On the left door leaf of a robot's delivery bay, this piece is what the latch catches. With x from the robot's centre, y to the rear and z from the bay's foot, it is held by one 3.5 mm tapping screw at x −62, z 256, against a seat at y −228.7, and leaves the leaf through a slot 34 × 2.4 mm at x −60, z 274. The latch's centre is at (−48, −197, 274), turned 26° so that its mouth faces the leaf; its slot is 26 mm wide and 7 mm high. A sprung bolt, 7 mm wide, comes in from the hinge side to 2.5 mm from the latch's centre line, and must be pushed back as the leaf shuts. If the door motor drives against the latch it pulls with 9 N, and the leaf's squeezed foam seal adds 6 N. Each robot has two bays, so 3,000 a year.

The load is small; position is what counts. I laser-cut the tongue from 2 mm mild steel and bend it once, into an upright foot and a level blade, then tumble it and plate it with zinc.

Two millimetres passes the leaf's 2.4 mm slot. In the latch's 7 mm slot it leaves 2.5 mm above and below, so a leaf that hangs a little low still shuts. The foot is 24 mm wide with one 3.9 mm hole. One screw alone would let it turn, but the blade's root in the leaf's slot prevents that.

The blade is turned 26° to enter the latch straight and tapers to 14 mm wide at its tip. The corner of its tip towards the bolt is cut off by 6 × 6 mm, which pushes the bolt back on closing. Behind it is a notch 8 mm long and 5 deep, so the 7 mm bolt has 1 mm of play along the blade and 0.5 mm at its end.

The model, in CadQuery:

```python
"""Left tongue."""

import math
import cadquery as cq

HALF_LENGTH = 250
FRONT_ARC = 290
WALL = 3
PANEL_T = 2.5
SKIN_SCREW, SKIN_BOSS = (62, 256), 14
LATCH_AT = (48, -197)
LATCH_Z = 274
LATCH_TURN = 26
TONGUE_W = 14
TONGUE_FOOT = 24
TONGUE_T = 2


def reach(x, inset=0):
    """How far the plan reaches forward at x."""
    return math.sqrt((FRONT_ARC - inset) ** 2 - x**2) - (FRONT_ARC - HALF_LENGTH)


def skin_seat(x):
    """Where the head of a door screw bears."""
    return -reach(x, WALL) + SKIN_BOSS


LATCH_PLACE = cq.Location((*LATCH_AT, LATCH_Z), (0, 0, 1), LATCH_TURN)


def make_right_tongue():
    x, z = SKIN_SCREW
    y = skin_seat(x) - PANEL_T - TONGUE_T / 2
    w, foot, t = TONGUE_W / 2, TONGUE_FOOT / 2, TONGUE_T
    blade = [
        (LATCH_PLACE * cq.Location((px, py, 0))).toTuple()[0][:2]
        for px, py in ((-w, 10), (w - 6, 10), (w, 4), (w, 3), (w - 5, 3), (w - 5, -5), (w, -5), (w, -22))
    ]
    top, under = LATCH_Z + t / 2, LATCH_Z - t / 2
    back, front = y + t / 2, y - t / 2

    sheet = (
        cq.Workplane("YZ", origin=(x, 0, 0))
        .moveTo(front, z - 7)
        .lineTo(front, top - 2 * t)
        .tangentArcPoint((2 * t, 2 * t))
        .lineTo(y + 6, top)
        .lineTo(y + 6, under)
        .lineTo(back + t, under)
        .tangentArcPoint((-t, -t))
        .lineTo(back, z - 7)
        .close()
        .extrude(foot, both=True)
    )
    plate = (
        cq.Workplane("XY", origin=(0, 0, under))
        .polyline([(x - foot, y + 6), *blade, (x + foot, y + 10), (x + foot, y + 6)])
        .close()
        .extrude(t)
    )
    screw_hole = cq.Workplane("XZ", origin=(x, y + 2, z)).circle(3.9 / 2).extrude(4)
    return sheet.union(plate).cut(screw_hole)


result = make_right_tongue().mirror("YZ")
```
